In the gear train of a lapping machine, this wheel turns the vertical shaft that drives the upper plate. It meshes with an idler of 30 teeth, module 2, 20° pressure angle and 16 mm face, 80 mm from the shaft's axis. The shaft's seat is 18 mm and has two opposite keys, 6 mm wide and 6 high, sunk 3.5 mm, with 11 mm of straight flank. A circlip supports the wheel from below. On its upper face runs a bronze thrust washer, 34 mm outside. The wheel turns at 42 rpm; a jam puts 90 N m on it, with peaks of 135. It is greased and guarded. The yearly number is 120.

Centres of 80 mm with a 30-tooth idler of module 2 leave 50 teeth for this wheel. I turn a C45 blank, 16 mm wide like the idler, hob it, induction harden the teeth and grind the bore.

At 135 N m the tooth force is 135/0.05 = 2,700 N. Over 16 mm of face and module 2, with a form factor of 0.41, that bends the tooth with about 206 MPa.

The keys are worse off, because the bore is small. Each carries 7,500 N on 11 × 2.5 mm, or 273 MPa. A single key would see double that and yield, so the bore has two keyways.

Six 16 mm holes on a 56 mm circle take out 0.15 kg. They start 20 mm from the axis, outside the thrust washer's 17 mm, so they stay clear of its running face. They are also turned 30° from the keyways, which keeps the metal behind the keys whole. Both faces are flat, without a hub.

The model, in CadQuery:

```python
"""Core wheel."""

from math import acos, cos, degrees, pi, radians, sin, tan
import cadquery as cq

KEYS = {18: (6, 6, 3.5)}
KEYWAY_R = 0.5
KEY_PLAY = 0.3
ROOT_R = 0.6
CORE_WHEEL = 50
MODULE, FACE_W, BACKLASH = 2, 16, 0.1
CORE_BORE = 18
BORE_LEAD = 0.3
WEB_CIRCLE, WEB_HOLE = (56, 6, 30), 16


def polar(radius, angle):
    return radius * cos(radians(angle)), radius * sin(radians(angle))


def toothed(module, teeth):
    """Involute outline, 20 degrees, with a tooth on +x."""
    pitch, pressure, step = module * teeth / 2, radians(20), 360 / teeth
    base = pitch * cos(pressure)
    outer, inner = pitch + module, pitch - 1.25 * module
    thickness = pi * module / 2 - BACKLASH

    def half(r):
        roll = acos(min(base / r, 1))
        return degrees(thickness / (2 * pitch) + tan(pressure) - pressure - tan(roll) + roll)

    profile = cq.Workplane("XY").moveTo(*polar(outer, -half(outer)))
    for k in range(teeth):
        tooth, gap = k * step, (k + 1) * step
        profile = (
            profile
            .threePointArc(polar(outer, tooth), polar(outer, tooth + half(outer)))
            .threePointArc(polar(pitch, tooth + half(pitch)), polar(inner, tooth + half(inner)))
            .threePointArc(polar(inner, tooth + step / 2), polar(inner, gap - half(inner)))
            .threePointArc(polar(pitch, gap - half(pitch)), polar(outer, gap - half(outer)))
        )
    return (
        cq.Sketch()
        .face(profile.close().val())
        .vertices()
        .filter(lambda v: v.Center().Length < inner + 0.01)
        .fillet(ROOT_R)
        .reset()
    )


def keyway_size(shaft):
    """How far a hub's keyway reaches from the axis, and its width."""
    width, height, depth = KEYS[shaft]
    return shaft / 2 - depth + height + KEY_PLAY, width


gear = cq.Workplane("XY").placeSketch(toothed(MODULE, CORE_WHEEL)).extrude(FACE_W)

# Bore, with a lead-in at both mouths
gear = (
    gear.cut(cq.Workplane("XY").circle(CORE_BORE / 2).extrude(FACE_W))
    .edges("%CIRCLE")
    .edges(cq.selectors.BoxSelector((-1, -1, -1), (1, 1, FACE_W + 1)))
    .chamfer(BORE_LEAD)
)

# Two opposite keyways, cut by one bar across the bore
reach, width = keyway_size(CORE_BORE)
keyways = cq.Workplane("XY").rect(2 * reach, width).extrude(FACE_W).edges("|Z").fillet(KEYWAY_R)
gear = gear.cut(keyways)

# Web holes
diameter, count, first = WEB_CIRCLE
web_holes = (
    cq.Workplane("XY")
    .polarArray(diameter / 2, first, 360, count)
    .circle(WEB_HOLE / 2)
    .extrude(FACE_W)
)

result = gear.cut(web_holes)
```
